Two hand-operated switches of a transport robot are to stand behind its rear hatch, above the battery. A panel carries them between two frame walls 230 mm apart. Take the middle of the panel's lower edge as datum: the top plate is 67 mm above it, and the battery slides out 5 mm below it. Each wall is 5 mm thick and has an upright slot for a tab, 30.4 x 4.4 mm, centred 33 mm up. The battery isolator is centred 80 mm to the left and 32 mm up, with two M4 fixings 52 mm apart, one above the other. A key switch for a standard 22 mm panel hole sits at the same height, 80 mm to the right. Allow for a hand pushing with 100 N. Yearly need: 200.

A flat S235 plate, 230 x 67 x 4 mm, fills the space between the walls and leaves the battery's way free. It is laser-cut, with one 30 mm tab at each end for a slot in the wall, and is welded in.

The weakest section runs through the key switch's 22.3 mm hole, where 44.7 mm of height is left. A push of 100 N there gives 100 x 35 x 195 / 230 = 3.0 N m, and 3,000 / 119 = 25 MPa. Strength is no concern. The 4 mm is there for the isolator's M4 threads, which are tapped straight into the plate, so the isolator can be changed from the hatch side alone.

The panel gets its powder coat with the frame.

The model, in FreeCAD:

```python
"""Service panel. x points to the robot's left, y up from the floor and z forward; the middle of the lower edge is at (0, 240)."""

import FreeCAD as App
import Part
from FreeCAD import Vector

WALL_T = 5
PLATE_T = 4
BAY = 115  # inner face of the walls
WALL_Y = BAY + WALL_T
TOP_Z = 307
SERVICE_Z = 240
TAB = 30
TAB_SHORT = 0.5
SERVICE_TABS = (273,)
SWITCH_Y, SWITCH_Z, ISOLATOR_HOLES = 80, 272, (0, 52)
SIDES = (1, -1)  # left, right


def box(x0, x1, y0, y1):
    return Part.makeBox(x1 - x0, y1 - y0, PLATE_T, Vector(x0, y0, 0))


def grid(pitch, centre=(0, 0)):
    """The corners of a hole pattern; a pitch of 0 gives a pair."""
    return sorted({(centre[0] + i * pitch[0] / 2, centre[1] + j * pitch[1] / 2) for i in SIDES for j in SIDES})


def holes(points, diameter):
    return [Part.makeCylinder(diameter / 2, PLATE_T + 2, Vector(x, y, -1)) for x, y in points]


def cross_plate(start, end, tabs):
    """A plate between the walls, with a tab into each; its x runs across the robot."""
    reach = WALL_Y - TAB_SHORT
    plate = box(-BAY, BAY, start, end)
    plate = plate.fuse([box(-reach, reach, at - TAB / 2, at + TAB / 2) for at in tabs])
    return plate.removeSplitter()


plate = cross_plate(SERVICE_Z, TOP_Z, SERVICE_TABS)
plate = plate.cut(holes(grid(ISOLATOR_HOLES, (SWITCH_Y, SWITCH_Z)), 4))
plate = plate.cut(holes([(-SWITCH_Y, SWITCH_Z)], 22.3))  # IEC 60947-5-1 panel hole

result = plate
Part.show(result)
```
